The moving part of a 32 mm air clamp: it slides 26 mm and turns 90°. Heights are from its rear face. It runs in a 32 mm bore and a 16 mm bush, and carries a wear ring (29 mm inside, 6.9 wide) and a piston seal (24 mm inside, 2.8 wide).

A fixed 10 mm cam stem enters 35 mm from behind. Two 5 mm balls ride on the stem, opposite each other at height 5, centres 5.75 mm from the axis. Each is backed by a pressed-in seat, 6.53 mm across and 7.4 long, starting 6.75 from the axis and pushed outward with 830 N. The balls must stay in without the stem.

On top sits an arm with a 15 × 13 mm pocket (15 along the balls' line), 3.5 deep, its floor at 65.5. An M8 screw enters 13.7 mm. The arm bends the rod with 30 N m. Yearly need: 2,000.

Piston and rod are one piece of C45, so no joint between them can leak or slip. It is turned, milled, induction-hardened where it runs, ground and hard-chromed.

The wear ring's groove lies over the ball holes, so the ring closes them; the seal's groove is above. A 10.5 mm hollow, 36 mm deep, takes the cam stem and leaves 2.7 mm of rod wall. Each ball hole has a round floor that opens into the hollow only 4.7 mm wide, measured across the rod, so a 5 mm ball stays in. Further out is a shoulder for the seat, then a reamed 6.5 mm length that grips it.

The top is turned to 14.92 mm with flats 12.92 mm apart, a sliding fit in the arm's pocket. With the M8 hole through it, that section sees 111 MPa at 30 N m. A 24 mm step on the piston meets the end of the bore and leaves the air a gap.

The part in build123d (millimetres):

```python
"""Piston rod."""

import math
from build123d import *

BORE = 32  # H8, fine-bored and hard-anodised
ROD = 16
CLAMP_STROKE, SWING_STROKE = 12, 14  # straight next to the work, then turning
STROKE = CLAMP_STROKE + SWING_STROKE
EDGE = 0.3  # broken edges
CHAMFER = 0.5
LEAD = 1  # length of the lead-in for a seal or a bush
LEAD_RISE = LEAD * math.tan(math.radians(20))
BOSS_Z = 15
RELIEF_W, RELIEF_DEPTH = 2, 0.3  # run-out for the grinding wheel
BALL_D, BALL_COUNT, TRACK_R = 5, 2, 5.75  # the balls are graded in steps of 0.01 to suit the gauged cam and piston
TIP_SPARE = 4
PISTON_D, PISTON_L = BORE - 0.3, 15
STOP_D, STOP_H = 24, 1  # meets the end of the bore and leaves the air a gap
ROD_D = ROD - 0.06  # 16 f7 once it is chromed
WEAR_D, WEAR_W = 29, 7  # the wear ring's groove
SEAL_D, SEAL_W, SEAL_Z = 24, 3.4, 9.5  # the piston seal's groove
HOLLOW_D = 10.5  # breathes into the rear chamber along the stem
FOLLOWER_Z = 5  # the balls and their seats lie under the wear ring
POCKET_D = BALL_D + 0.2  # its round floor opens only 4.7 wide into the hollow, so the ball stays when the cam is drawn
SEAT_D = 6.5
SEAT_DRILL = 6.3
SEAT_MOUTH_D, SEAT_MOUTH_R = 6.9, 14  # its lead-in
SEAT_R = TRACK_R + 1
REAM_SHORT = 0.5
END_D, END_L = 15, 5.5  # the rod's end pilots the arm, and passes inside the rod seal's lips
FLATS, FLAT_RUN_OUT = 13, 3  # two flats on it key the arm
END_PLAY = 0.08  # of end and flats in the arm's milled pocket, off the rod
ROOT_ROUND = 0.5  # where the rod leaves the piston
ROD_LEAD_L = 1.5  # leads the rod through its seal
ROD_THREAD, ROD_DRILL_DEPTH = 17, 20
M8 = 8
M8_DRILL = 6.8
ARM_Z = 77  # the arm's underside when retracted; like BOSS_Z (the rod's rear face), BALL_Z and CAM_TIP_Z, it counts from the clamp's mounting face
ARM_SEAT_DEPTH = 3.5
BALL_Z = BOSS_Z + FOLLOWER_Z
CAM_TIP_Z = BALL_Z + STROKE + TIP_SPARE
HOLLOW_DEPTH = CAM_TIP_Z - BOSS_Z + 1
ROD_L = ARM_Z + ARM_SEAT_DEPTH - BOSS_Z
ROD_RUN_Z = ROD_L - END_L - ROD_LEAD_L


def point_length(d):
    """The length of a 118 degree drill's point."""
    return d / 2 / math.tan(math.radians(59))


def half_section(*points):
    """A closed outline of (radius, z) points, to revolve about z."""
    with BuildSketch(Plane.XZ, mode=Mode.PRIVATE) as section:
        with BuildLine():
            Polyline(*points, close=True)
        make_face()
    return section.sketch


def drilled(d, depth, sink=0, drill=0, drill_depth=0):
    """A blind hole from z = 0 upward, with its countersink and drill point; drill: the core hole beyond a thread."""
    mouth = [(sink / 2, 0), (d / 2, (sink - d) / 2)] if sink else [(d / 2, 0)]
    core = [(drill / 2, depth), (drill / 2, drill_depth)] if drill else []
    with BuildPart(mode=Mode.PRIVATE) as hole:
        revolve(half_section((0, 0), *mouth, (d / 2, depth), *core, (0, (drill_depth or depth) + point_length(drill or d))), Axis.Z)
    return hole.part


def circles(part, radius, z):
    """The part's round edges of this radius at this height."""
    return part.edges().filter_by(GeomType.CIRCLE).filter_by(lambda e: abs(e.radius - radius) < 1e-4 and abs(e.arc_center.Z - z) < 1e-4)


def seat_hole():
    """The room for a ball and its seat, along z from the rod's axis."""
    lead = point_length(SEAT_MOUTH_D - SEAT_D)
    with BuildPart(mode=Mode.PRIVATE) as hole:
        revolve(half_section(
            (0, TRACK_R), (POCKET_D / 2, TRACK_R), (POCKET_D / 2, SEAT_R), (SEAT_DRILL / 2, SEAT_R),  # pocket and shoulder
            (SEAT_DRILL / 2, SEAT_R + REAM_SHORT), (SEAT_D / 2, SEAT_R + REAM_SHORT), (SEAT_D / 2, SEAT_MOUTH_R - lead),  # reamed length
            (SEAT_MOUTH_D / 2, SEAT_MOUTH_R), (SEAT_MOUTH_D / 2, BORE / 2), (0, BORE / 2)), Axis.Z)
        with Locations((0, 0, TRACK_R)):
            Sphere(POCKET_D / 2, arc_size2=0, align=(Align.CENTER, Align.CENTER, Align.MAX))
    return hole.part


piston, rod, end, root = PISTON_D / 2, ROD_D / 2, (END_D - END_PLAY) / 2, PISTON_L + STOP_H
wear_low, wear_high = FOLLOWER_Z - WEAR_W / 2, FOLLOWER_Z + WEAR_W / 2
hollow = drilled(HOLLOW_D, HOLLOW_DEPTH, HOLLOW_D + 2 * CHAMFER)
screw_hole = drilled(M8, ROD_THREAD, M8 + 2 * EDGE, M8_DRILL, ROD_DRILL_DEPTH)
ball_hole = seat_hole()
with BuildPart() as piston_rod:
    revolve(half_section(
        (0, 0), (piston - CHAMFER, 0), (piston, CHAMFER),
        (piston, wear_low), (WEAR_D / 2, wear_low), (WEAR_D / 2, wear_high), (piston, wear_high),  # wear ring groove
        (piston, SEAL_Z), (SEAL_D / 2, SEAL_Z), (SEAL_D / 2, SEAL_Z + SEAL_W), (piston, SEAL_Z + SEAL_W),  # seal groove
        (piston, PISTON_L - LEAD), (piston - LEAD_RISE, PISTON_L), (STOP_D / 2, PISTON_L), (STOP_D / 2, root),  # stop
        (rod - RELIEF_DEPTH, root), (rod - RELIEF_DEPTH, root + RELIEF_W - CHAMFER), (rod, root + RELIEF_W), (rod, ROD_RUN_Z),  # rod
        (end, ROD_L - END_L), (end, ROD_L - EDGE), (end - EDGE, ROD_L), (0, ROD_L)), Axis.Z)  # lead-in and end
    fillet(circles(piston_rod, rod - RELIEF_DEPTH, root), ROOT_ROUND)
    with BuildSketch(Plane.YZ):  # flats, with their round run-outs
        with Locations((0, ROD_L)), GridLocations(FLATS - END_PLAY + 2 * FLAT_RUN_OUT, 0, 2, 1):
            SlotCenterToCenter(2 * ARM_SEAT_DEPTH, 2 * FLAT_RUN_OUT, rotation=90)
    extrude(amount=rod, both=True, mode=Mode.SUBTRACT)
    add(hollow, mode=Mode.SUBTRACT)
    with Locations(Plane.YX.offset(-ROD_L)):
        add(screw_hole, mode=Mode.SUBTRACT)
    with PolarLocations(0, BALL_COUNT), Locations(Location((0, 0, FOLLOWER_Z), (0, 90, 0))):
        add(ball_hole, mode=Mode.SUBTRACT)

result = piston_rod.part
```
